Screws can't hold in bead foam, so the 21 g foam hull of a toy quadcopter needs something firm above it for its four screws to pull on.

- Datum: the seats on top of the frame's four posts are z 0. They lie on two crossed axes, 22.5 mm from the centre, and are 3.7 mm wide, opening to 3.9 mm at the top.
- Each 1.7 × 6 mm self-tapping screw comes from below, its head bearing at z −1.2.
- The foam's upper face is at z 6.1, with 3.8 mm holes down to the posts and 9.6 mm wide wells above. Between the wells the foam is hollowed out to the same level, 44 mm wide.
- The foam should end up squeezed by about 0.5 mm, the same on every craft.
- A landing shakes the hull with about 3 N.
- A cover closes the space above, down to z 11 at 27 mm to either side of the centre, so the part must stay in place when the screws are out.
- 50,000 a year.

Four loose washers would each need holding while a screw is driven blind from below. In one cross-shaped part, the arms stop the bosses from turning with the screws.

Left loose, the part could rise 4.2 mm with the screws out, from z 6.8 to the cover at z 11, and a screw pushed up from below would then get only 0.6 mm of its point into the hole and never bite. So a ring of double-sided tape holds each disc to the foam. It is 9 mm across with a 5 mm hole, which clears the boss's rounded root, and 0.05 mm thick, of a kind made for the foam's plastic. The screws cut their threads before the cover goes on, with a finger on the part; after that they start with little push, and the tape has only that to hold.

It is moulded in ABS, 1.2 mm thick, with 3 mm arms and a 9 mm disc at each end to spread the load on the foam. Under each disc a 3.8 mm boss reaches 5.6 mm down to the post's seat. The foam stands 6.1 mm above that seat, and the tape adds 0.05 mm, so the screw stops on plastic with the foam squeezed by 0.55 mm, at any torque that doesn't strip the thread. The driver's torque must be limited to suit.

The screw's tip reaches z 4.8. Less 0.3 mm for the lead-in and about 1.4 mm for the screw's point, that leaves about 3.1 mm of full thread in a 1.3 mm pilot hole. Each hole has its small lead-in at the bottom, and the boss roots are rounded by 0.25 mm. All features face one way, so a plain two-part mould makes it.

The part in FreeCAD (millimetres):

```python
"""Hull washer. Here z 0 is the underside of the discs, 5.6 mm above the posts' seats."""

import math
import FreeCAD as App
import Part
from FreeCAD import Vector

DRAFT = 1
LEAD_IN, ROOT_R = 0.3, 0.25
BAY_Z = 58
WASHER_D = 9
WASHER_ARM = 3
WASHER_T = 1.2
WASHER_Z = 63
FRAME_PILOT = 1.3
POST_R = 22.5
POST_SEAT_Z = BAY_Z - 0.6
BOSS_D = 3.8


def taper(height, angle=DRAFT):
    return height * math.tan(math.radians(angle))


def peg(d, z0, z1, draft=DRAFT, tip=0.0):
    """A round post of diameter d at z0 that narrows toward z1, where it may have a chamfered tip."""
    r = d / 2 - taper(abs(z1 - z0), draft)
    end = [(r, z1)]
    if tip:
        side = Vector(d / 2 - r, 0, z0 - z1).normalize() * tip
        end = [(r + side.x, z1 + side.z), (r - tip, z1)]
    return turned((0, z0), (d / 2, z0), *end, (0, z1))


def turned(*profile):
    """A solid of revolution about z from (radius, z) points."""
    points = [Vector(r, 0, z) for r, z in profile]
    face = Part.Face(Part.makePolygon(points + points[:1]))
    return face.revolve(Vector(0, 0, 0), Vector(0, 0, 1), 360)


def polar(shape):
    """Four copies of a shape, spaced evenly around z at the posts' radius."""
    moved = shape.translated(Vector(POST_R, 0, 0))
    return [moved.rotated(Vector(0, 0, 0), Vector(0, 0, 1), 90 * i) for i in range(4)]


# Lies under the cover, with each disc taped to the foam; its bosses reach down through the foam to the frame's posts and take the hull's screws from below
foot = POST_SEAT_Z - WASHER_Z
boss = peg(BOSS_D, 0, foot, 0.5, LEAD_IN)
pilot = turned((0, foot), (FRAME_PILOT / 2 + 0.2, foot), (FRAME_PILOT / 2, foot + 0.3), (FRAME_PILOT / 2, WASHER_T), (0, WASHER_T))

arm_x = Part.makeBox(2 * POST_R, WASHER_ARM, WASHER_T, Vector(-POST_R, -WASHER_ARM / 2, 0))
arm_y = Part.makeBox(WASHER_ARM, 2 * POST_R, WASHER_T, Vector(-WASHER_ARM / 2, -POST_R, 0))
washer = arm_x.fuse(arm_y).removeSplitter()
inner = [e for e in washer.Edges if math.hypot(e.CenterOfMass.x, e.CenterOfMass.y) < WASHER_ARM]
washer = washer.makeFillet(WASHER_ARM, inner)

disc = Part.makeCylinder(WASHER_D / 2, WASHER_T)
washer = washer.multiFuse(polar(disc)).removeSplitter()
washer = washer.multiFuse(polar(boss)).removeSplitter()
washer = washer.cut(polar(pilot)).removeSplitter()

roots = [e for e in washer.Edges if isinstance(e.Curve, Part.Circle) and abs(2 * e.Curve.Radius - BOSS_D) < 0.01]
washer = washer.makeFillet(ROOT_R, roots)

result = washer
Part.show(result)
```
